- Keeps rain out where four leads pass from below through a deck into an electronics box.
- Datum: the box's centre, in mm. The box is 140 x 80 and stands 2 above the deck on four spacers of 8 diameter, at (-18, 0), (58, 0), (-37, -27) and (-37, 27). A screw passes through each spacer, the box's floor and the deck.
- Floor and deck each have a slot 12 wide and 40 long, centred on (-58, 0), long side along y.
- Leads at x -58: 5 thick at y ±15, 4 thick at y ±5.
- The leads are laid before the box is fitted, and their plugs are too big to thread through.
- Splashing water and snow on the deck, down to -10 °C. 3 a year.

Water can enter at the slot and along the screws, so one sheet seals both. It is 3 mm closed-cell EPDM foam, laser-cut, and the spacers let the box squeeze it to 2 mm.

A broad patch, 42 x 72 mm, covers the slot and the two spacers beside it. A strip 18 mm wide runs on to the other two spacers. Round each 8 mm spacer this leaves 5 mm of foam. The rest of the box's floor stays bare, which keeps the squeezing force low on four small screws.

The leads' holes are 0.8 mm smaller than the leads, 4.2 and 3.2 mm, so the foam grips them. Because the plugs can't pass, a knife slits the foam from its edge to each hole. The slits close again when the box presses the sheet flat.

The model, in build123d:

```python
"""Cable seal. Squeezed under the box, across its slot and round its screws; a knife slits it from the side to each lead."""

from build123d import *

SIDES = (-1, 1)  # left, right
DISTANCE_D = 8
BOX_L = 140
BOX_R = 4
STEP_DRIVER_X, STEP_DRIVER_PITCH, USB_HUB_X, USB_HUB_PITCH = 20, 76, -37, 54
BOX_HOLES = [(STEP_DRIVER_X + s * STEP_DRIVER_PITCH / 2, 0) for s in SIDES] + [(USB_HUB_X, s * USB_HUB_PITCH / 2) for s in SIDES]
PORT_X = -58
PORT_SEAL_T = 3
PORT_LAND = 9
PORT_GRIP = 0.4
PORT_LEADS = [(-15, 5), (-5, 4), (5, 4), (15, 5)]  # y and diameter

with BuildPart() as seal:
    with BuildSketch():
        with Locations((-BOX_L / 2, 0)):
            RectangleRounded(BOX_L / 2 + USB_HUB_X + PORT_LAND, USB_HUB_PITCH + 2 * PORT_LAND, BOX_R, align=(Align.MIN, Align.CENTER))
        with Locations((STEP_DRIVER_X, 0)):
            SlotCenterToCenter(STEP_DRIVER_PITCH, 2 * PORT_LAND)
        with Locations((USB_HUB_X, 0)):
            Rectangle(STEP_DRIVER_X - USB_HUB_X, 2 * PORT_LAND, align=(Align.MIN, Align.CENTER))
        with Locations(*BOX_HOLES):
            Circle(DISTANCE_D / 2, mode=Mode.SUBTRACT)
        for y, d in PORT_LEADS:
            with Locations((PORT_X, y)):
                Circle(d / 2 - PORT_GRIP, mode=Mode.SUBTRACT)
    extrude(amount=PORT_SEAL_T)

result = seal.part
```
